At the tip of each arm of a lathe steady rest, a 180 mm roller presses on a turning shaft. This part covers the roller's free side against chips and coolant, and carries a scraper that strips chips off the shaft beside the roller.

Angles are about the roller's axis, from the arm's forward direction; minus is toward the shaft.
- The arm's tip is 179 mm wide, with two 27 mm cheeks rounded to 92 mm radius from −60° to +60°.
- A separate plate joins on at +60°.
- The shaft, 350 to 800 mm, touches the roller between −91° and −105°.
- The scraper is 125 mm wide and 6 mm thick. It slides on a plane 108 mm from the axis, square to the −37° direction, and is held by two M6 screws 90 mm apart.
- The load is only chips, coolant and the scraper's drag.
- 20 a year.

The hood is a curved shell with one exact flat. At 20 a year I mill it from solid C45 on a five-axis machine, all but the gripped side in one set-up and that side in a second, then blacken it; a bent sheet would need a welded seat for the scraper.

The inside follows the cheeks at 92 mm radius, which leaves 2 mm over the roller. The outside is 119 mm, so the shell is 27 mm thick, and it is as wide as the arm. The seat is cut 126 mm wide at 108 mm from the axis. It guides the scraper between two shoulders with 0.5 mm a side and leaves 16 mm of steel for its M6 threads.

Four M6 screws hold the hood, two at −37° and two at +33°. They stand 76 mm either side of the middle, over the cheeks, and point at the roller's axis. Their heads are sunk 4 mm so that they seat flat on the curve.

The inside runs on to +59.7°, which leaves 0.5 mm to the plate at +60°. If it ended at +58°, it would stop 3.2 mm short of the plate, and chips could fall through that slit onto the roller.

CAD program (build123d, mm):

```python
"""Hood."""

from build123d import *

X = Vector(1, 0, 0)
Z = Vector(0, 0, 1)
SIDES = (1, -1)
STAND, HANG = (Align.CENTER, Align.CENTER, Align.MIN), (Align.CENTER, Align.CENTER, Align.MAX)
PITCH = {6: 1, 8: 1.25, 10: 1.5, 12: 1.75, 16: 2, 20: 2.5, 24: 3, 30: 3.5, 36: 4}
ARM_W = 179
TIP_R = 92
TIP_ANGLE = 60
FORK = 125
HOOD_R, HOOD_ANGLE, HOOD_TURN, HOOD_FLAT, SCRAPER_ANGLE = 119, 52, -2, 108, -37
HOOD_GAP = 0.3  # degrees between the inside's end and the plate
SCRAPER_T = 6
SCRAPER_Z = 45


def polar(radius, angle):
    return X.rotate(Axis.Z, angle) * radius


def lying(origin, along, up):
    return Plane(origin, x_dir=along, z_dir=up).location


SCRAPER = lying(polar(HOOD_FLAT, SCRAPER_ANGLE), polar(1, SCRAPER_ANGLE - 90), polar(1, SCRAPER_ANGLE))


def holes(at, along, d, depth, **more):
    """A row of like holes."""
    return dict(holes=[Vector(p) for p in at], along=along.normalized(), d=d, depth=depth, **more)


def tapped(at, along, thread, length, depth=None, **more):
    size, pitch = thread if isinstance(thread, tuple) else (thread, PITCH[thread])
    core = round(size - pitch, 1) if size <= 12 else round(2 * (size - pitch)) / 2
    return holes(at, along, core, depth or length + 4 * pitch, tap=size, pitch=pitch, tap_depth=length, **more)


def placed(row, places):
    return [dict(row, holes=[(at * Pos(p)).position for p in row["holes"]], along=(at * Pos(row["along"])).position - at.position) for at in places]


def under(row, places, thread, length):
    """The threads under a piece's screw holes, for each place of that piece."""
    ends = [p + row["along"] * row["depth"] for p in row["holes"]]
    return placed(tapped(ends, row["along"], thread, length), places)


def pairs(points, z):
    return [(x, s * y, z) for x, y, *_ in points for s in SIDES]


def mouths(row, down=0):
    return [Plane(p + row["along"] * down, z_dir=-row["along"]).location for p in row["holes"]]


def drill(*rows):
    tools = []
    for row in rows:
        steps = [(row["d"], row["depth"]), (row.get("tap"), row.get("tap_depth")), row.get("counterbore", (None, None))]
        with Locations(*mouths(row, -1)):
            tools += [Cylinder(d / 2, depth + 1, align=HANG, mode=Mode.PRIVATE) for d, depth in steps if d]
        if "countersink" in row:
            with Locations(*mouths(row)):
                tools.append(Cone(0, row["countersink"] / 2, row["countersink"] / 2, align=HANG, mode=Mode.PRIVATE))
    add(tools, mode=Mode.SUBTRACT)


SCRAPER_HOLES = holes(pairs([(0, SCRAPER_Z)], SCRAPER_T), -Z, 6.6, SCRAPER_T)
HOOD_HOLES = [holes([polar(HOOD_R, a) + Z * s * 76 for s in SIDES], polar(-1, a), 6.6, HOOD_R - TIP_R + 0.2, counterbore=(11, 4))
              for a in (SCRAPER_ANGLE, 2 * HOOD_TURN - SCRAPER_ANGLE)]
HOOD_THREADS = under(SCRAPER_HOLES, [SCRAPER], 6, HOOD_FLAT - TIP_R + 1)


def hood_section():
    with BuildSketch() as section:
        with BuildLine():
            inside = CenterArc((0, 0), TIP_R, -TIP_ANGLE, 2 * TIP_ANGLE - HOOD_GAP)
            outside = CenterArc((0, 0), HOOD_R, HOOD_TURN - HOOD_ANGLE, 2 * HOOD_ANGLE)
            Line(inside @ 0, outside @ 0)
            Line(inside @ 1, outside @ 1)
        make_face()
    return section.sketch


with BuildPart() as hood:
    extrude(hood_section(), ARM_W / 2, both=True)
    with Locations(SCRAPER):
        Box(2 * HOOD_R, FORK + 1, HOOD_R, align=STAND, mode=Mode.SUBTRACT)  # the scraper's seat
    drill(*HOOD_HOLES, *HOOD_THREADS)

result = hood.part
```
